The gripping fixture of a polishing robot stands off from the tool stack on a stem. Z = 0 is the top of the disc below.

That disc has a 30 mm bore, four M5 threads on a 70 mm circle at 45°, and a 4 mm pin standing at radius 25 mm and 45°. Flush screws on a 50 mm circle in it should be covered. The fixture's underside is at Z 68. It has a 40 mm socket 2 mm deep, four screws M5 coming down on a 31 mm circle at 45°, and a 4 mm pin hole at radius 15.5 mm on +X.

Two 4 mm air hoses come up through the disc's bore and have to leave toward −X at about Z 46, below the fixture's valve. At the foot the load is 155 N and 19 N m. Compound splashes. Build rate: 300 a year.

A tube suits this best: it carries the bending and the hoses run inside. I turn it from 6061-T6 bar in one piece with its foot.

The column is 39.96 mm across, to enter the fixture's socket by 2 mm, and its bore is 22 mm. The wall of 9 mm comes from the end threads: M5 on a 31 mm circle leaves 2 mm of metal on each side. Bending is then slight, 19,000 / 5,690 = 3.3 MPa at the foot and little more at the hose hole.

The foot is 8 mm thick. The four screws lie at its corners, so it is milled to a 64 mm square, which still covers the disc's own screws. A 3 mm spigot centres it.

A 16 mm hole through the −X wall at Z 46 lets both hoses out side by side. At each end a pin sets the angle: a socket in the foot, a pressed diamond pin at the tip.

The part in build123d (millimetres):

```python
"""Stem. Z is counted from the robot's wrist centre here, so the top of the disc below lies at 180, not at 0."""

import math
from typing import NamedTuple
from build123d import *

LEAD_IN = 0.5
SLIP = 0.04  # comes off a spigot's diameter
DRILL_POINT = 140
PITCH = {2.5: 0.45, 3: 0.5, 4: 0.7, 5: 0.8, 6: 1, 10: 1}  # ISO metric coarse, but M10 is fine
CLEAR = {2.5: 2.9, 3: 3.4, 4: 4.5, 5: 5.5, 6: 6.6}  # ISO 273 medium
DOWEL, DOWEL_PROUD = (4, 10), 4  # ISO 2338
DIAMOND_SHANK = 5
DIAMOND_SEAT = DOWEL[0] - 0.02


def polar(r, angle):
    return (r * math.cos(math.radians(angle)), r * math.sin(math.radians(angle)))


def circle_of(pcd, count, start=0):
    return [polar(pcd / 2, start + 360 * k / count) for k in range(count)]


def facing(way, at):
    """The plane through a point whose normal is one of the six axis directions."""
    normal = {"x": (1, 0, 0), "y": (0, 1, 0), "z": (0, 0, 1)}[way[1]]
    return Plane(at, x_dir=(0, 1, 0) if way[1] == "x" else (1, 0, 0), z_dir=Vector(normal) * (1 if way[0] == "+" else -1))


def top(z, frame=Plane.XY):
    return frame.offset(z)


def under(z, frame=Plane.XY):
    return Plane(frame.offset(z).origin, x_dir=frame.x_dir, z_dir=-frame.z_dir)


class Holes(NamedTuple):
    """A pattern of like holes. The normal of face points out of the metal."""
    face: Plane
    at: list
    d: float
    depth: float
    kind: str = "drilled"  # or "tapped", "reamed", "flat", or "sized": reamed to its bottom, in a jig
    head: tuple = None  # counterbore: diameter and depth
    sunk: float = 0  # countersink's diameter

    @property
    def drill(self):
        """Diameter and full depth of the drilled hole."""
        if self.kind == "tapped":
            return round(self.d - PITCH[self.d], 2), self.depth + 2 * PITCH[self.d]
        return (round(self.d - 0.2, 1), self.depth + 1) if self.kind == "reamed" else (self.d, self.depth)

    def places(self, frame, lift=0):
        """Where the screws of these holes bear."""
        return [frame * self.face.location * Pos(x, y, lift - (self.head[1] if self.head else 0)) for x, y in self.at]


FEED_PILOT = 30
DISC_Z = 180
STEM_D, STEM_BORE, STEM_FLANGE, STEM_END = 40, 22, (64, 8), 248
STEM_AT, STEM_END_AT = circle_of(70, 4, 45), circle_of(31, 4, 45)
STEM_WINDOW = (16, 226)  # lets the hoses out
FEED_PIN_ANGLE = 45
STEM_PILOT, STEM_PIN_AT, FEED_PIN_AT = 2, [(15.5, 0)], [polar(25, FEED_PIN_ANGLE)]  # a pilot and a pin locate each joint of the stack


def outline(corners, plane=Plane.XY):
    """A closed sketch through corners (u, v), or (u, v, radius) where the corner is rounded."""
    points = [c[:2] for c in corners]
    if sum(a[0] * b[1] - b[0] * a[1] for a, b in zip(points, points[1:] + points[:1])) < 0:
        points.reverse()
    with BuildSketch(plane) as sketch:
        Polygon(*points, align=None)
        for corner in corners:
            if len(corner) == 3:
                fillet(sketch.vertices().sort_by_distance((*corner[:2], 0))[0], corner[2])
    return sketch.sketch


def turned(corners, on=Plane.XY):
    """A solid of revolution about the normal of a plane, from the corners (r, z) of its half section."""
    with BuildPart() as part:
        revolve(outline(corners, Plane(on.origin, x_dir=on.x_dir, z_dir=-on.y_dir)), Axis(on.origin, on.z_dir))
    return part.part


def broken(corners, *which, size=LEAD_IN):
    """A half section with a lead-in chamfer at each of the corners numbered."""
    out = []
    for k, corner in enumerate(corners):
        for other in (corners[k - 1], corners[(k + 1) % len(corners)]) if k in which else ():
            far = math.dist(corner[:2], other[:2])
            out.append(tuple(c + (o - c) * size / far for c, o in zip(corner[:2], other)))
        if k not in which:
            out.append(corner)
    return out


def drills(*patterns):
    """The cutters of hole patterns, with their drill points."""
    cutters = []
    for holes in patterns:
        d, depth = holes.drill
        point = 0 if holes.kind == "flat" else d / 2 / math.tan(math.radians(DRILL_POINT / 2))
        mouth = [(holes.d / 2, 0)]
        if holes.head:
            mouth = [(holes.head[0] / 2, 0), (holes.head[0] / 2, -holes.head[1]), (holes.d / 2, -holes.head[1])]
        if holes.sunk:
            mouth = [(holes.sunk / 2, 0), (holes.d / 2, (holes.d - holes.sunk) / 2)]
        step = [(holes.d / 2, -holes.depth), (d / 2, -holes.depth)] if d < holes.d else []
        cutter = turned([(0, 0), *mouth, *step, (d / 2, -depth), (0, -depth - point)])
        cutters += [holes.face.location * Pos(x, y) * cutter for x, y in holes.at]
    return cutters


def frame(size, r, window=None, window_r=0, at=(0, 0)):
    with BuildSketch() as sketch:
        RectangleRounded(*size[:2], r)
        if window:
            with Locations(at):
                RectangleRounded(*window, window_r, mode=Mode.SUBTRACT)
    return sketch.sketch


def pin_socket(z, at):
    """Slips over a diamond pin that stands on the piece below."""
    return Holes(under(z), [(x, -y) for x, y in at], DOWEL[0], DOWEL_PROUD + 0.5, "reamed")


STEM_SHOULDER, STEM_TIP = DISC_Z + STEM_FLANGE[1], STEM_END + STEM_PILOT
STEM_SECTION = broken([(STEM_BORE / 2, DISC_Z - 3), ((FEED_PILOT - SLIP) / 2, DISC_Z - 3), ((FEED_PILOT - SLIP) / 2, DISC_Z), (44, DISC_Z), (44, STEM_SHOULDER), ((STEM_D - SLIP) / 2, STEM_SHOULDER, 2),
                       ((STEM_D - SLIP) / 2, STEM_TIP), (STEM_BORE / 2, STEM_TIP)], 0, 1, 6)
STEM_HOLES = [Holes(under(DISC_Z), STEM_AT, CLEAR[5], STEM_FLANGE[1] + 0.5), Holes(top(STEM_TIP), STEM_END_AT, 5, 13, "tapped"),
              Holes(facing("-x", (-STEM_D / 2, 0, STEM_WINDOW[1])), [(0, 0)], STEM_WINDOW[0], 15),
              pin_socket(DISC_Z, FEED_PIN_AT), Holes(top(STEM_TIP), STEM_PIN_AT, DIAMOND_SEAT, DIAMOND_SHANK, "reamed")]

with BuildPart() as part:
    add(turned(STEM_SECTION))
    Box(STEM_FLANGE[0], STEM_FLANGE[0], 2 * STEM_TIP + 2, mode=Mode.INTERSECT)
    add(drills(*STEM_HOLES), mode=Mode.SUBTRACT)

result = part.part
```
